A wagon's control box needs a seal under its lid, to keep out dripping wash water and paint mist; one is fitted a year, and it must survive the lid coming off for service. From the middle of the box, the rim is two flat flanges along the sides, from 136 to 185 mm out, and the 5 mm thick top edges of two end plates, from 620 to 625 out; the lid measures 1,260 by 370. Ten M6 screws, at 0, ±290 and ±580 along and 170 to either side, pass through spacers of 12 mm diameter that hold the lid 4 above the rim.

The narrow end plates are the critical place, as only 5 mm of edge presses into the seal there. A soft sheet in one piece suits that better than strips, which would leak at their corner joints.

The gasket is closed-cell EPDM foam, which doesn't soak up water. It is 6 thick, and the spacers stop the lid at 4, so the foam is squeezed by a third however hard the screws are turned, and can recover when the lid is lifted.

Its outline follows the lid, 1,260 × 370. The window is 1,230 × 266, so the foam overlaps each end plate by 5 to either side, in case the lid goes on slightly off. Ten 12 mm holes fit round the spacers and hold the gasket in place during fitting. It is laser-cut, with no die to pay for.

CAD program (CadQuery, mm):

```python
"""Box gasket."""

import cadquery as cq

WHEEL_D, TYRE_ROOM = 280, 10  # the box hangs in the same trough as the wagon's wheels, which have this room before and behind each tyre
TROUGH = WHEEL_D + 2 * TYRE_ROOM  # the trough's width, between the two steel channels that take the lid's screws
BOX_L = 1240
BOX_W = 266
BOX_END_T = 5
LID_W = TROUGH + 70
GASKET_T = 6
LID_SPACER = (6.4, 12, 4)
LID_BOLT_Y = TROUGH / 2 + 20
LID_BOLTS = [(x, s * LID_BOLT_Y) for x in (-580, -290, 0, 290, 580) for s in (-1, 1)]

opening = (
    cq.Workplane("XY")
    .rect(BOX_L - 2 * BOX_END_T, BOX_W)
    .extrude(GASKET_T)
    .edges("|Z")
    .fillet(6)
)

gasket = (
    cq.Workplane("XY")
    .rect(BOX_L + 4 * BOX_END_T, LID_W)
    .extrude(GASKET_T)
    .edges("|Z")
    .fillet(6)
    .cut(opening)
    .faces(">Z")
    .workplane(origin=(0, 0, GASKET_T))
    .pushPoints(LID_BOLTS)
    .hole(LID_SPACER[1])
)

result = gasket
```
